Six uprights carry the equipment panels of a furnace power cabinet. This rail joins their tops, ties them to the roof frame, and is the seat for the earth terminals.

Measure x from the cabinet's middle.
- Uprights: they end under the rail, at x = ±375, ±577 and ±1,327 mm. Their front faces are flush with the rail's.
- Roof ties: four cross above it at ±471 and ±1,447 mm, with 50 mm between them and the uprights' tops.
- Side skins: 2,944 mm apart inside.
- Earth bar, 10 mm thick, on the front face: M6 screws at −100 and 375 mm. Two M10 bolts stand out up to 6 mm behind it, at −150 and −205 mm.
- Two earth blocks on the same face: M6 screws at ±1,175 and ±1,259 mm. These screws and the bar's enter the rail by 6 mm.

The weight stays on the uprights. Inside it is dry, at about 45 °C. We build 60 cabinets a year, with one rail each.

The gap between uprights and ties is 50 mm, so a 50 mm square tube fills it and can be welded above and below. It is S235, sawn to 2,944 mm to run from skin to skin.

The screws decide the wall. The tube carries little, but M6 has a pitch of 1 mm and the screws go in by 6 mm. A 6 mm wall gives six turns of thread and needs no nuts inside a closed tube; a 3 mm wall would give three.

Six M6 holes are tapped through the front wall only. Two 12 mm holes beside them take the ends of the earth bar's M10 bolts. Without them the bar would stand off the rail on those bolts.

The rail is powder coated with the welded body, but the seats of the bar and blocks are left bare so that they touch metal. The tapped holes also vent the tube.

CAD program (CadQuery, mm):

```python
"""Middle rail."""

import cadquery as cq

WIDTH = 2950
SKIN = 3
BAY_X = 952
TUBE = 50
TAPPED_TUBE_T = 6
EARTH_BLOCK_X = 265
EARTH_BLOCK_SCREWS = [(-42, 0), (42, 0)]
EARTH_BAR_X = 80
EARTH_BAR_SCREWS = [(-180, 0), (295, 0)]
EARTH_RISER_X = -150
EARTH_LEAD_X = -205


def shifted(spots, by):
    return [(x + by[0], y + by[1]) for x, y in spots]


def holes(d, at, depth):
    return cq.Workplane("XZ").pushPoints(at).circle(d / 2).extrude(depth)


def box_tube(side, wall, length):
    bore = side - 2 * wall
    outer = cq.Workplane("XY").box(length, side, side).edges("|X").fillet(2 * wall)
    inner = cq.Workplane("XY").box(length, bore, bore).edges("|X").fillet(wall)
    return outer.cut(inner)


block_screws = [spot for s in (-1, 1) for spot in shifted(EARTH_BLOCK_SCREWS, (s * (BAY_X + EARTH_BLOCK_X), 0))]

result = (
    box_tube(TUBE, TAPPED_TUBE_T, WIDTH - 2 * SKIN)
    .cut(holes(6, shifted(EARTH_BAR_SCREWS, (EARTH_BAR_X, 0)), TUBE))  # M6, also vents
    .cut(holes(6, block_screws, TUBE))  # M6
    .cut(holes(12, [(EARTH_RISER_X, 0), (EARTH_LEAD_X, 0)], TUBE))  # clear the earth bar's bolts
)
```
